Inside a hydraulic cylinder with a bore of 125 mm, this part divides the two oil chambers and drives the rod that raises steel coils. The cylinder's two end stops stand 460 apart and the stroke has to be 400; the part sits on the rod's pin, 40 in diameter, between a shoulder 71 across and an M36 × 2 nut, and an O-ring in the pin, 20 from the shoulder, seals it there. Either side may see 100 bar, at the end of the lift it meets a ring-shaped stop from 76.5 to 108 in diameter under full push, and it makes 30 lifts a day for 15 years; 12 are wanted each year.

The stops and the stroke fix the length: 460 − 400 = 60. C45 is turned to 124.4 across, which leaves 0.3 all round, so the steel doesn't touch the honed bore.

- **Guiding:** two grooves, 120 in diameter and 15 wide, take fabric guide tape. They lie near the two ends, at 5 and 40, because a wide spacing holds the piston straight.
- **Sealing:** one groove of 109.5 × 6.3 between them takes a seal that works in both directions.
- **Pin:** the bore opens from 40 to 42 over the first 3 mm, so it slides over the O-ring without cutting it.
- **Stop:** full push is 10 × 12,272 = 123 kN. On the ring-shaped stop that is 123,000/4,565 = 27 MPa, which plain C45 takes without hardening.

Bore, rim, grooves and the face that meets the rod's shoulder are cut in one chucking, so the piston sits square on the rod.

The model, in CadQuery:

```python
"""Piston."""

import cadquery as cq

BORE = 125
PISTON_H, PISTON_PLAY, PISTON_PIN_D = 60, 0.6, 40
PISTON_SEAL, WEAR_BAND = (109.5, 6.3), (120, 15)  # ISO 7425-1 and ISO 10766 grooves
PISTON_SEAL_Z = 27
WEAR_BAND_ZS = (5, 40)

PISTON_GROOVES = [*[(*WEAR_BAND, z) for z in WEAR_BAND_ZS], (*PISTON_SEAL, PISTON_SEAL_Z)]

d = BORE - PISTON_PLAY
piston = (
    cq.Workplane("XZ")
    .polyline([
        ((PISTON_PIN_D + 2) / 2, 0),
        ((d - 2) / 2, 0),
        (d / 2, 2),
        (d / 2, PISTON_H - 2),
        ((d - 2) / 2, PISTON_H),
        ((PISTON_PIN_D + 1) / 2, PISTON_H),
        (PISTON_PIN_D / 2, PISTON_H - 0.5),
        (PISTON_PIN_D / 2, 3),
    ])
    .close()
    .revolve(360, (0, 0, 0), (0, 1, 0))
)
for floor, width, z in PISTON_GROOVES:
    groove = cq.Workplane("XY", origin=(0, 0, z)).circle(BORE / 2).circle(floor / 2).extrude(width)
    piston = piston.cut(groove)

result = piston
```
